An observer sets an atmospheric dispersion corrector by swinging two handles round its body, and locks each by twisting it about its own length. Design the handle. It holds a bought M3 x 14 high-tensile stud, class 12.9, fixed for good with 7.2 mm standing out, and its inner end presses on a rubber washer 6 mm across, 23.8 mm from the optical axis. The stud screws into a prism cell, whose rim is 20 mm from that axis.

Along that axis the second handle passes at 8 mm between centres, and a bubble level passes 3.65 mm from the centre of the nearer one. The level and a lock screw reach out to 35.6 mm from the axis, and gloved fingers must get hold beyond them. The worst load is a 30 N sideways push at the outer end. Use is outdoors at night; 3,000 are needed a year.

Straight-knurled brass rod, 6 mm across, matches the washer's diameter and passes the level with 0.65 mm to spare and the other lever with 2 mm. The knurl gives the grip for twisting. I cut it to length, chamfer the outer end, drill and tap the inner one, and plate it with nickel-chrome.

At 25 mm long it ends 48.8 mm from the axis, 13 mm beyond the lock screw, which leaves room for a gloved fingertip.

The stud sits 6.8 mm deep, so I tap 8 mm and drill 9.5 mm; the stud is then set to its 7.2 mm by gauge and never bottoms. The weakest section is the stud's, where it enters the cell, 3.8 mm in from the handle's end. On its 2.39 mm core, 30 N x 28.8 mm gives about 645 MPa, about 60% of the 1,100 MPa at which class 12.9 yields. In the brass at the hole's mouth, taking 5 mm at the knurl's root over a 3 mm hole, 30 N x 25 mm gives about 70 MPa, which drawn brass carries easily.

The part in CadQuery (millimetres):

```python
"""Lever. z = 0 is its inner end, 23.8 mm from the optical axis; z points outward."""

import math

import cadquery as cq

PITCH = {2.5: 0.45, 3: 0.5, 4: 0.7}  # ISO metric coarse
LEVER_D, LEVER_L, LEVER_TEETH = 6, 25, 18
STUD_D = 3
STUD_TAP_L, STUD_DRILL_L = 8, 9.5
KNURL_DEPTH, KNURL_ROUND, HEAD_EDGE = 0.5, 0.3, 0.4  # the knurl's depth is before rounding


def knurl_section(d, teeth):
    """Straight-knurled rod, d over its rounded crests."""
    step = math.pi / teeth
    root = d / 2 - KNURL_DEPTH
    half_angle = math.atan2(root * math.sin(step), d / 2 - root * math.cos(step))
    rounded_crest = d / 2 - KNURL_ROUND * (1 / math.sin(half_angle) - 1)
    scale = d / 2 / rounded_crest

    points = []
    for k in range(2 * teeth):
        r = scale * (d / 2 - KNURL_DEPTH * (k % 2))
        points.append((r * math.cos(step * k), r * math.sin(step * k)))
    return cq.Sketch().polygon(points + points[:1]).vertices().fillet(scale * KNURL_ROUND).reset()


def knurled_head(d, length, teeth):
    head = cq.Workplane("XY").placeSketch(knurl_section(d, teeth)).extrude(length)
    edge = (  # chamfer across the knurl
        cq.Workplane("XZ")
        .polyline([
            (d / 2 - HEAD_EDGE, length),
            (d / 2 + HEAD_EDGE, length - 2 * HEAD_EDGE),
            (d / 2 + HEAD_EDGE, length),
        ])
        .close()
        .revolve(360, (0, 0, 0), (0, 1, 0))
    )
    return head.cut(edge)


lever = (
    knurled_head(LEVER_D, LEVER_L, LEVER_TEETH)
    .cut(cq.Workplane("XY").circle(STUD_D / 2).extrude(STUD_TAP_L))
    .cut(cq.Workplane("XY").circle((STUD_D - PITCH[STUD_D]) / 2).extrude(STUD_DRILL_L))
)

result = lever
```
